The battery of our palm-sized drone slides lengthwise into a cradle beneath the circuit board, and it mustn't rattle. I'd like a piece that sits on the board's flat underside and keeps the battery down on the cradle.

Measured down from that underside, the battery's top is at 7.4 mm. It is at 7.9 mm with the thinnest cells we'll buy, and at 6.6 mm once a cell has swollen. The battery is 17 mm wide and 30 mm long, and its leading edges have 0.8 mm chamfers. It must go in with a thumb and not catch. You have 17 mm along the battery and 17 mm across. Hard stops in the cradle take the knocks, so your piece only takes up play. It is fitted by hand, 200,000 times a year.

The gap varies by 1.3 mm, so the piece needs a long, soft stroke. A block of open-cell foam gives that for very little money.

It is 9 mm high when free. A normal cell squeezes it by 1.6 mm, the thinnest by 1.1 mm and a swollen one by 2.4 mm, so there is always some pressure and never a solid stack.

A square end would catch the battery's nose. Each end therefore has a ramp, 4 mm long and 2.5 mm high, which starts 6.5 mm below the board. That is above even a swollen cell's top, so the nose always meets the slope. With a ramp at both ends the pad can be stuck on either way round.

The pad is 14 mm long and 8 mm wide, with 0.5 mm rounded corners. It is die cut in its side outline from 8 mm strip, so the ramps cost nothing extra.

The model, in FreeCAD:

```python
"""Cell pad. Presses the cell down onto its cradle. A ramp at each end, so that it fits either way.

Drawn on its side: y = 0 is the face on the board, +y points down to the cell, and z runs across the cell.
"""

import FreeCAD as App
import Part
from FreeCAD import Vector

PAD_L, PAD_W, PAD_H, PAD_RAMP, PAD_CORNER = 14, 8, 9, (4, 2.5), 0.5  # foam, at its free height: a normal cell squeezes it by 1.6, the thinnest by 1.1


def pad_outline():
    """The corners of the cell's pad, from the side that is stuck to the board."""
    (run, rise), half = PAD_RAMP, PAD_L / 2
    return [(-half, 0), (half, 0), (half, PAD_H - rise), (half - run, PAD_H), (run - half, PAD_H), (-half, PAD_H - rise)]


points = [Vector(x, y, 0) for x, y in pad_outline()]
side = Part.Face(Part.makePolygon(points + points[:1]))
pad = side.extrude(Vector(0, 0, PAD_W))
corners = [e for e in pad.Edges if e.BoundBox.ZLength > PAD_W / 2]
pad = pad.makeFillet(PAD_CORNER, corners)

result = pad
Part.show(result)
```
